When a build unit rolls into its printer, a hook on each side has to dip under a fixed pin, snap up behind it with 1 mm of play, and let go when the shaft that carries it is turned 16° to lower it. From the shaft's axis the 8 mm pin lies 40 mm ahead and 14 mm up once the unit is home; the shaft is 10 mm across and has a flat on top, 4 mm from the axis, which runs from 1 to 5.5 mm outside the unit's flank and ends in an M4 thread, while the pin's tip comes within 1.5 mm of that flank and the bay's wall is 10.5 mm from it. Someone may haul on the handle with an estimated 500 N, all of which can land on one hook; with two per machine we need 600 a year.

A pull must not open the latch. So the catching face stands square to the line from shaft to pin, 47.4 mm from the axis: that distance is 42.4 mm to the pin, 4 mm for its radius and 1 mm of play. The force then passes through the shaft's axis and doesn't turn the hook.

The tooth's tip is 20 mm above the axis, 6 mm above the pin's middle. Turned down by 16°, it lies 2.7 mm below the pin. In front, a ramp of 34° starts well under the pin and pushes the hook down as the unit rolls in.

The shape is flat, so it's laser-cut from 5 mm 304 and blackened. It fits the 10.5 mm gap and leaves room for a washer and a low screw head. Behind the tooth the arm is 18.5 mm deep, and 500 N acting 15 mm off its middle gives 7,500 / 285 = 26 MPa, plus about 5 MPa of direct pull.

The hole has a flat to match the shaft's, so the two turn together.

The part in OpenSCAD (millimetres):

```openscad
// Latch hook. The ramp dips it under the catch pin as the unit rolls home.
// Its face stands square to the line from shaft to pin, so that a pull doesn't turn it.

$fn = 96;

POST_F = 77;
LATCH_AT = [37, 868];
LATCH_D = 10;
CATCH_Z = 882;
CATCH_D = 8;
HOOK_PLAY = 1;
HOOK_T = 5;

pin = [POST_F - LATCH_AT[0], CATCH_Z - LATCH_AT[1]];
way = pin / norm(pin);
reach = norm(pin) + CATCH_D / 2 + HOOK_PLAY;

// The point of the hook's face at height z
function face_at(z) = [(reach - way[1] * z) / way[0], z];

root = face_at(9);
tip = face_at(20);

function unit(v) = v / norm(v);

// The arc that rounds a convex corner, counterclockwise
function arc(before, at, after, r) =
    let (
        a = unit(before - at),
        b = unit(after - at),
        half = acos(a * b) / 2,
        centre = at + unit(a + b) * r / sin(half),
        from = at + a * r / tan(half) - centre,
        start = atan2(from[1], from[0]),
        sweep = 180 - 2 * half,
        n = ceil($fn * sweep / 360)
    )
    [for (i = [0 : n]) centre + r * [cos(start + sweep * i / n), sin(start + sweep * i / n)]];

function xy(p) = [p[0], p[1]];

// A counterclockwise polygon; a third number rounds that corner.
module outline(points) {
    n = len(points);
    polygon([
        for (i = [0 : n - 1])
            each len(points[i]) < 3
                ? [points[i]]
                : arc(xy(points[(i + n - 1) % n]), xy(points[i]), xy(points[(i + 1) % n]), points[i][2])
    ]);
}

rotate([90, 0, 90])
    linear_extrude(HOOK_T, center = true) {
        difference() {
            outline([
                [-9.5, -9.5, 9],
                [tip[0] + 28, -9.5, 3],
                [tip[0] + 28, 3, 2],
                [tip[0] + 3, tip[1], 1],
                tip,
                root,
                [-9.5, 9.5, 9]
            ]);
            circle(d = LATCH_D + 0.2);
        }
        // Flat in the shaft's bore
        translate([-4, 4.1])
            square([8, 1.9]);
    }
```
